An ultrasound probe is swept 84 mm to each side of the middle, and this part carries it. 150 a year. Datum: centre of the upper rail block's face, x along the sweep, z up, y forward from that face.

Two blocks, at z 0 and −40, each have M3 threads at x ±5, z ±7.5, only 3 mm deep. A belt clamp behind the part has M2 threads at x ±3.5, z −18, and nothing may stand out much in front of them. The belt's drive pulley, 16 mm across, stands 100 mm from the middle of the sweep at z −18.5, and reaches forward to y = 7. From z −55.8 to −58 you pass a slot in the housing's floor, 186 mm long and 7 mm wide (y −1 to 6). The probe's case starts at z = −61. It takes a tongue up to 18 mm wide and 5.3 mm thick, down to z = −78, and is held by M3 screws from both sides in x at z −66.5 and −74.5.

The probe's face is at z = −161 and 156 mm long in y. It may take 67 N upward, even at one end, and 20 N of drag along x.

All the neighbours lie in one plane, so a flat plate does it: 5 mm aluminium 6061-T6, cut by laser, drilled and tapped. That thickness fits the case's slot. It also suits the shallow threads, since an M3 × 8 with a 0.5 mm washer enters 2.5 of their 3 mm.

Two pads of 19 × 23 mm lie on the blocks. Between and below them the plate is 14 mm wide. At the end of the sweep its edge is then at 84 + 7 = 91 mm, 2 mm short of the slot's end and 1 mm short of the drive pulley, which begins at 100 − 8 = 92 mm. Under the floor it widens to an 18 mm tongue that fills the case, with M3 threads right across it. The belt clamp's screws are countersunk.

The worst load is 67 N at the probe's end: 67 × 78 mm = 5.2 N m across the plate. The 14 mm waist has 14 × 5² / 6 = 58 mm³, and the drilled tongue about the same. Beside the lower pad's screw holes 12.2 mm of width remain, or 51 mm³. That gives 103 MPa, under 40% of the yield strength.

The model, in build123d:

```python
"""Slide. Here x runs along the sweep, y up and z forward from the blocks' face; the upper block's centre is at y = -110."""

import math
from collections import namedtuple
from build123d import *

MINI_RAIL_Z = (-110, -150)
MINI_HOLES = (10, 15)
SLIDE_T, SLIDE_WAIST, SLIDE_FOOT, TONGUE_TOP, TONGUE_SCREW_Z, CLAMP_SCREW_AT = 5, 14, -188, -169.5, (-176.5, -184.5), (3.5, -128)
PROBE_T = 23
PROBE_WALL = 2.5
PITCH = {2: 0.4, 2.5: 0.45, 3: 0.5, 4: 0.7, 5: 0.8, 6: 1, 8: 1.25, 10: 1.5}
CLEAR = {2: 2.4, 3: 3.4, 4: 4.5, 5: 5.5, 6: 6.6, 8: 9, 10: 11}
DOWN = (0, 0, -1)
Bore = namedtuple("Bore", "at along d depth thread deep sink reamed pitch", defaults=(0, 0, 0, False, 0))


def tapped(at, along, m, deep, through=False, fine=0):
    pitch = fine or PITCH[m]
    return Bore(at, along, round(m - pitch, 2), deep + (3 + through) * pitch, m, deep + 2 * pitch * through, pitch=fine)


def clear(at, along, m, depth, sunk=False):
    return Bore(at, along, CLEAR[m], depth + 1, sink=round(2.24 * m, 2) * sunk)


def grid(a, b):
    return [(x * a / 2, y * b / 2) for x in (-1, 1) for y in (-1, 1)]


def facing(at, out):
    return Plane(origin=at, z_dir=out).location


def section(points):
    """A face in the XZ plane through (r, z) points; a third number is the radius of the arc that ends there, positive anticlockwise."""
    edges = []
    for a, b in zip(points, points[1:] + points[:1]):
        p, q = Vector(a[0], 0, a[1]), Vector(b[0], 0, b[1])
        if len(b) > 2:
            rise = abs(b[2]) - math.sqrt(b[2] ** 2 - (q - p).length ** 2 / 4)
            edges.append(Edge.make_three_point_arc(p, (p + q) / 2 + Vector(q.Z - p.Z, 0, p.X - q.X).normalized() * math.copysign(rise, b[2]), q))
        elif (q - p).length > 1e-6:
            edges.append(Edge.make_line(p, q))
    return Face(Wire(edges))


def drill(bores):
    """Cuts holes with their drill points, threads (plain, at the major diameter) and countersinks."""
    tools = []
    for b in bores:
        r, mouth = b.d / 2, (b.thread or b.d) / 2
        wall = [(b.sink / 2, -0.5), (b.sink / 2, 0), (mouth, b.sink / 2 - mouth)] if b.sink else [(mouth, -0.5)]
        wall += [(mouth, b.deep), (r, b.deep)] if b.thread else []
        face = section([(0, -0.5), *wall, (r, b.depth), (0, b.depth + 0.6 * r)])
        tools.append(Solid.revolve(face, 360, Axis.Z).moved(facing(b.at, b.along)))
    add(tools, mode=Mode.SUBTRACT)


TONGUE_W = PROBE_T - 2 * PROBE_WALL
SLIDE_SCREWS = [(x, z + y) for z in MINI_RAIL_Z for x, y in grid(*MINI_HOLES)]
CLAMP_SCREWS = [(side * CLAMP_SCREW_AT[0], CLAMP_SCREW_AT[1]) for side in (-1, 1)]
SLIDE_HOLES = [*(clear((*at, SLIDE_T), DOWN, 3, SLIDE_T) for at in SLIDE_SCREWS), *(clear((*at, SLIDE_T), DOWN, 2, SLIDE_T, sunk=True) for at in CLAMP_SCREWS),
               *(tapped((TONGUE_W / 2, z, SLIDE_T / 2), (-1, 0, 0), 3, TONGUE_W, True) for z in TONGUE_SCREW_Z)]

with BuildPart() as slide:
    with BuildSketch() as sketch:
        with Locations((0, (MINI_RAIL_Z[0] + SLIDE_FOOT) / 2)):
            Rectangle(SLIDE_WAIST, MINI_RAIL_Z[0] - SLIDE_FOOT)
        with Locations(*[(0, z) for z in MINI_RAIL_Z]):
            Rectangle(19, 23)
        with Locations((0, (TONGUE_TOP + SLIDE_FOOT) / 2)):
            Rectangle(TONGUE_W, TONGUE_TOP - SLIDE_FOOT)
        fillet(sketch.vertices(), 0.8)
    extrude(amount=SLIDE_T)
    drill(SLIDE_HOLES)

result = slide.part
```
